Some utilities stand their pole breaker on a bracket instead of hanging it. Two of these parts, one near each side, carry the tank.

- Datum: the tank's centre, with x across and y along; heights from the bracket.
- The tank floor is stainless 304, 3.42 mm thick and 470 × 460 mm. Its underside lies 75 mm above the bracket. The part joins it there and stays within its outline.
- Bracket bolts: M12 with 24 mm washers, 350 mm apart in x. Their spacing in y varies between brackets from 360 to 395 mm.
- The bolts are tightened from the side, with the breaker in place.
- Load: the breaker weighs up to 160 kg, so 785 N on each part.
- Outdoors for years with little attention.
- Quantity: 3,000 a year.

Bolts under a tank must be reached from the side, so the foot is a channel that opens outward. Between sole and top flange it leaves 75 − 2 × 4.76 = 65 mm for a spanner. It is cut by laser and bent from 4.76 mm stainless 304, which welds to the floor of the same steel.

The sole is 50 mm wide and the top flange 35. Two slots, 14 × 36 mm, lie 35 mm from the web's outer face. They take M12 bolts from 356 to 400 mm apart, which covers every bracket. A 24 mm washer stays 12 mm clear of the inner bend and 3 mm inside the sole's edge.

The foot is 450 mm long, 5 mm short of the floor at each end. With the load taken at the bolt line, the web sees 785 N × 32.6 mm / (450 × 4.76² / 6 mm³) = 15 MPa. The sole's free corners are rounded to 8 mm.

CAD program (OpenSCAD, mm):

```openscad
// Foot, as it stands on the tank's +x side; the other is turned by 180 degrees.
// x = 0 is the web's outer face, FOOT_X from the tank's centre; z = 0 lies on the bracket.

$fn = 96;

PL5 = 4.76;
TANK_Z = 75;
FOOT_X = 140;
FOOT_L = 450;
FOOT_TOP = 35;
FOOT_SOLE = 50;
FOOT_FIXING = 350;
FOOT_SLOT_Y = 189;
FOOT_SLOT = [36, 14];
BEND_R = 6;    // inside radius of the folds
CORNER_R = 8;  // free corners of the sole
eps = 0.01;

// The side of the channel at a given inset, rounded at the two folds and open to +x.
module bend_outline(inset, r, x_end) {
    hull() {
        for (y = [inset + r, TANK_Z - inset - r])
            translate([inset + r, y]) circle(r);
        translate([x_end - 1, inset]) square([1, TANK_Z - 2 * inset]);
    }
}

// The section of the folded sheet, with the sole longer than the top flange.
module folded() {
    difference() {
        bend_outline(0, BEND_R + PL5, FOOT_SOLE);
        bend_outline(PL5, BEND_R, FOOT_SOLE + 1);
        translate([FOOT_TOP, PL5]) square([FOOT_SOLE, TANK_Z]);
    }
}

module slot(size) {
    hull()
        for (s = [-1, 1])
            translate([0, s * (size[0] - size[1]) / 2]) circle(d = size[1]);
}

// What a rounded corner at the origin leaves over, towards +x and +y.
module corner_waste(r) {
    difference() {
        translate([-r, -r]) square(r + eps);
        translate([-r, -r]) circle(r);
    }
}

module foot() {
    difference() {
        rotate([90, 0, 0])
            linear_extrude(FOOT_L, center = true) folded();

        translate([0, 0, -eps])
            linear_extrude(PL5 + 2 * eps) {
                for (m = [0, 1])
                    mirror([0, m])
                        translate([FOOT_SOLE, FOOT_L / 2]) corner_waste(CORNER_R);

                // for M12 bolts
                for (s = [-1, 1])
                    translate([FOOT_FIXING / 2 - FOOT_X, s * FOOT_SLOT_Y]) slot(FOOT_SLOT);
            }
    }
}

foot();
```
